Inside a variable vacuum capacitor, a plunger links the drive nut to the copper carrier of the moving electrode and slides 9 mm in a greased bronze guide, in air, for 5,000 sweeps. Depths are from the guide's top face with the plunger at its lowest: the guide's 18.00 mm bore bears from 29 to 68 mm; the nut's M12 × 1 thread reaches from 2 to 15 mm and must be adjustable, then locked by two screws whose 2.3 mm points press down at 1 mm depth on a 15 mm circle; an 8 mm lead screw hangs down the middle to 20 mm; and the carrier offers a shoulder at 81.9 mm with a 14.95 mm stem rising 11.5 mm from it. The carrier joint is made in a vacuum furnace at 900 °C, the plunger then carries up to 100 N of pull, and the yearly quantity is 3,000.

A long slide has to come out of a 900 °C furnace and still run true. Copper would leave it soft and wear in the guide. Stainless 304L stays firm, and runs well against greased bronze.

It is turned from tube, 80.9 mm long. The outside is ground to 17.96 mm, which gives 0.04 mm of play in the guide.

The upper 17 mm is threaded M12 × 1. The nut uses it to 14 mm down, so it can still be screwed deeper. The wall there is 3 mm thick, and its flat end takes the lock screws' points whole; a 2 mm wall would let them overhang.

Below the thread the bore opens to 14 mm and clears the lead screw. At the bottom is a socket 15 mm wide and 12.5 mm deep for the carrier's stem, with a braze gap of 0.025 mm a side. It is nickel plated, since filler wets stainless poorly. This is the thinnest section, at 1.5 mm, and 100 N over 77 mm² is only 1.3 MPa.

The part in OpenSCAD (millimetres):

```openscad
// Sleeve, upright. z = 0 is its top end, 1 mm below the guide's top face with the plunger at its lowest.

$fn = 96;

FOOT_T = 1;
INSULATOR_H = 50;
COLLAR_T = 0.6;
LOWER_H = 12.3;
UPPER_H = 22.5;
STEM_H = 5.7;
PLATE_T = 4;
END_T = 3;
SPIGOT_H = 11.5;
STRIP_H = 10;
GROOVE_DEPTH = 0.5;
TIP_GAP = 0.8;  // from an electrode's edge to the plate opposite, with the plunger at its lowest
CARRIER_T = 2.5;
SOCKET_D = 15;
SOCKET_L = 12.5;
CUFF_L = 2;  // height of the carrier's shoulder above its plate
SLEEVE_D = 18;
SLEEVE_PLAY = 0.04;
SLEEVE_BORE = 14;
SLEEVE_THREAD_L = 17;
GUIDE_HEAD_H = 2;
LEAD = 0.75;
TURNS_OUT = 4;
NUT_D = 12;
NUT_TRIM = 1;
EDGE = 0.3;  // broken edges
LIFT = TURNS_OUT * LEAD;
INSULATOR_Z = FOOT_T + STEM_H + LOWER_H;
UPPER_Z = INSULATOR_Z + INSULATOR_H;
END_Z = UPPER_Z + UPPER_H;
SPIGOT_TOP = END_Z + END_T + SPIGOT_H;
FIXED_Z = FOOT_T + STEM_H + COLLAR_T + PLATE_T;
CARRIER_Z = FIXED_Z - GROOVE_DEPTH + STRIP_H + TIP_GAP + LIFT;
BELLOWS_Z = CARRIER_Z + CARRIER_T;
GUIDE_TOP = SPIGOT_TOP + GUIDE_HEAD_H;
NUT_Z = GUIDE_TOP + LIFT;
SLEEVE_L = NUT_Z - NUT_TRIM - BELLOWS_Z - CUFF_L;

module sleeve() {
    r = (SLEEVE_D - SLEEVE_PLAY) / 2;
    rotate_extrude()
        polygon([
            [SOCKET_D / 2, -SLEEVE_L],
            [r, -SLEEVE_L],
            [r, -EDGE],
            [r - EDGE, 0],
            [NUT_D / 2, 0],
            [NUT_D / 2, -SLEEVE_THREAD_L],
            [SLEEVE_BORE / 2, -SLEEVE_THREAD_L],
            [SLEEVE_BORE / 2, SOCKET_L - SLEEVE_L],
            [SOCKET_D / 2, SOCKET_L - SLEEVE_L]
        ]);
}

sleeve();
```
